Design the upright side plate for the spine of a 125 kg outdoor patrol robot. Two stand with inner faces 116 mm apart; 80 a year. Everything is welded to them.

Datum: ground under the rear axle, y forward, z up, in mm.
- Battery tray top: z 226.5, y 311–677
- Front shelf underside: z 451, from y 696
- Mast plate underside: z 588.5, mast axis y 85
- Detector bridge underside: z 560, y 421–545
- End plate: y 1178, z 195–335
- Suspension bulkheads, 6 thick: y 817 and 1023, arm pins at z 180 and 300
- Damper plates, 4 thick, 40 high: y 907 and 933, z 397
- Damper boss, Ø25: y 206, z 410
- Steering stop, 8 thick: y 867–875, z 271–310
- Tail pan: rises rearward at 21° from y 40, z 462

A 20 mm tie rod crosses at y 854, z 252. Stay above z 160. A push on the mast puts 1.75 kN up or down into each plate at y 85.

Every neighbour meets this plate edge-on or passes through it, so it can stay flat. I cut it in one piece from 4 mm 5052-H32, which welds well, and hard anodise it after welding. It measures about 1,219 × 419 mm.

Slots 0.2 mm wider than their plates hold bulkheads, damper plates and stop in place for welding. The bulkhead slots open downward, so those plates push in from below.

The critical place is the neck between mast tower and battery bay, about 74 mm deep. The mast's 1.75 kN acts 125 mm from its middle: 219 N·m / (4 × 74² / 6) = 60 MPa. Beside welds I allow about 90. A cut through the damper boss's hole, just beside, leaves only 11 and 45 mm of plate: 1.75 kN × 136 mm × 48 mm / 131,000 mm⁴ = 87 MPa, with next to nothing to spare. So the boss must be welded all round, to carry load across its hole.

Windows with 18 mm corners save weight. At the batteries they leave 38 mm of plate below and 66 mm above. A 62 mm square window passes the tie rod.

CAD program (build123d, mm):

```python
"""Keel, drawn flat from the brief's origin: x here is the brief's y, y is its z, and the thickness runs along z."""

import math
from build123d import *

WHEELBASE = 920
DECK_Z = 602
FLOOR_Z = 205
UP = (0, 0, 1)
RIGHT = (1, 0, 0)
PITCH = {3: 0.5, 4: 0.7, 5: 0.8, 6: 1, 8: 1.25, 10: 1.5, 12: 1.75, 16: 2}
CLEAR = {3: 3.4, 4: 4.5, 5: 5.5, 6: 6.6, 8: 9, 10: 11}
SUNK_HEAD, SUNK_DEPTH = 2.24, 0.3  # ISO 10642 head, in diameters, and how far it lies under the face
WALL = 3.5


def sin(degrees):
    return math.sin(math.radians(degrees))


def cos(degrees):
    return math.cos(math.radians(degrees))


def tan(degrees):
    return math.tan(math.radians(degrees))


def facing(at, z, x=None):
    """The place at a point whose z axis looks along z."""
    return Plane(origin=at, z_dir=z, x_dir=x or (RIGHT if abs(Vector(z).X) < 1e-9 else None)).location


def outline(corners):
    """A face through corners (x, y), or (x, y, radius) where they are rounded."""
    if sum(a[0] * b[1] - a[1] * b[0] for a, b in zip(corners, [*corners[1:], corners[0]])) < 0:
        corners = corners[::-1]
    with BuildSketch() as sketch:
        Polygon(*[c[:2] for c in corners], align=None)
        for corner in corners:
            if len(corner) > 2:
                fillet(sketch.vertices().sort_by_distance(corner[:2])[0], corner[2])
    return sketch.sketch


def turned(profile):
    """The solid of a profile (radius, z) about the z axis."""
    with BuildPart() as part:
        revolve(Plane.XZ * outline(profile), Axis.Z)
    return part.part


def rod(at, along, d, length):
    return Solid.make_cylinder(d / 2, length, Plane(origin=at, z_dir=along))


def bores(holes):
    """What the drill, reamer and tap take out."""
    out = []
    for hole in holes:
        if hole.kind == "blind":
            core, deep = tap_drill(hole.d) / 2, hole.depth + 3 * PITCH[hole.d]
            out.append(facing(hole.at, hole.along) * turned([(0, 0), (hole.d / 2, 0), (hole.d / 2, hole.depth), (core, hole.depth), (core, deep), (0, deep + core / tan(59))]))
        elif hole.kind == "sunk":
            clear, head = CLEAR[hole.d] / 2, SUNK_HEAD * hole.d / 2 + SUNK_DEPTH
            out.append(facing(hole.at, hole.along) * turned([(0, 0), (head, 0), (clear, head - clear), (clear, hole.depth), (0, hole.depth)]))
        else:
            out.append(rod(hole.at, hole.along, hole.d, hole.depth))
    return out


def tap_drill(d):
    return {8: 6.8, 12: 10.2}.get(d, round(d - PITCH[d], 1))


PIVOT_X = 85
PIVOT_Z = 180
DROOP = 6
EYE_L = 34
EYE_Y = 80
BUSH_LIP = 1
END_PLAY = 0.2
SHIMS = 2
ARM_SPAN = EYE_Y + EYE_L / 2 + BUSH_LIP + END_PLAY + SHIMS
STOP_T = 8
STOP_Z = (271, 310)
STEER_SHELF_Y = (-45, 85)
DAMPER_L = 220
DAMPER_LEAN = 26
ARM_LUG = (98, 30)
DAMPER_EYE = 22
SWING_Z = 172
SWING_H = 30
CROSS_Y = 110
REAR_DAMPER_X = 90
LUG_RISE = 25
FRONT_DAMPER_FOOT = Vector(PIVOT_X, WHEELBASE, PIVOT_Z) + Vector(ARM_LUG[0], 0, ARM_LUG[1]).rotate(Axis.Y, DROOP)
FRONT_DAMPER_TOP = FRONT_DAMPER_FOOT + Vector(-sin(DAMPER_LEAN), 0, cos(DAMPER_LEAN)) * DAMPER_L
REAR_DAMPER_FOOT = Vector(REAR_DAMPER_X, CROSS_Y, SWING_Z + SWING_H / 2 + LUG_RISE)
REAR_DAMPER_TOP = REAR_DAMPER_FOOT + Vector(0, sin(DAMPER_LEAN), cos(DAMPER_LEAN)) * DAMPER_L
KEEL_T = 4
SHEET_T = 3
BULKHEAD_T = 6
SLOT_PLAY = 0.2
BAR_H = 15
TRAY_Z = FLOOR_Z + WALL + BAR_H
TRAY_TOP = TRAY_Z + SHEET_T
SHELF_Z = 451
MAST_PLATE_T = 10
END_Y = 1178
END_Z = (195, 335)
MAST_Z = DECK_Z - WALL
PAN_Y = 483
BRIDGE_Z = 560
BRIDGE_L = 124
TAIL_PAN_AT, TAIL_RISE = (0, 42, 458), 21
TAIL_PAN = Location(TAIL_PAN_AT, (-TAIL_RISE, 0, 0))


def keel_flat():
    tail = [(TAIL_PAN * Pos(0, y, SHEET_T)).position for y in (-90, -3)]
    top, post = MAST_Z - MAST_PLATE_T, BRIDGE_L / 2
    with BuildSketch() as sketch:
        add(outline([(305, TRAY_TOP), (725, TRAY_TOP, 30), (790, 170, 30), (1150, 170, 20), (END_Y, END_Z[0]), (END_Y, END_Z[1]), (1090, END_Z[1], 15), (1070, SHELF_Z),
                     (PAN_Y + post + 15, SHELF_Z, 15), (PAN_Y + post, BRIDGE_Z), (PAN_Y - post, BRIDGE_Z), (PAN_Y - post - 15, SHELF_Z, 15), (240, SHELF_Z, 30), (160, top), (-15, top),
                     *((p.Y, p.Z) for p in tail), (66, SHELF_Z), (150, SHELF_Z, 20)]))
        with Locations([(WHEELBASE + s * (ARM_SPAN + BULKHEAD_T / 2), 200) for s in (1, -1)]):
            Rectangle(BULKHEAD_T + SLOT_PLAY, 80, mode=Mode.SUBTRACT)
        with Locations([(WHEELBASE + s * (DAMPER_EYE + KEEL_T) / 2, FRONT_DAMPER_TOP.Z) for s in (1, -1)]):
            Rectangle(KEEL_T + SLOT_PLAY, 40 + SLOT_PLAY, mode=Mode.SUBTRACT)
        for at, width, height in (((862, 250), 62, 62), ((410, 325), 130, 120), ((580, 325), 150, 120), ((85, 520), 110, 80), ((1105, 255), 90, 90), ((760, 340), 60, 130)):
            with Locations(at):
                RectangleRounded(width, height, 18, mode=Mode.SUBTRACT)
        with Locations((REAR_DAMPER_TOP.Y, REAR_DAMPER_TOP.Z)):
            Circle((BOSS_D + SLOT_PLAY) / 2, mode=Mode.SUBTRACT)
        with Locations((WHEELBASE + STEER_SHELF_Y[0] - STOP_T / 2, sum(STOP_Z) / 2)):
            Rectangle(STOP_T + SLOT_PLAY, STOP_Z[1] - STOP_Z[0], mode=Mode.SUBTRACT)
    return sketch.sketch


BOSS_D = 25
flat = keel_flat()
thickness = KEEL_T
holes = ()

with BuildPart() as part:
    extrude(flat, thickness, dir=UP)
    if holes:
        add(bores(holes), mode=Mode.SUBTRACT)

result = part.part
```
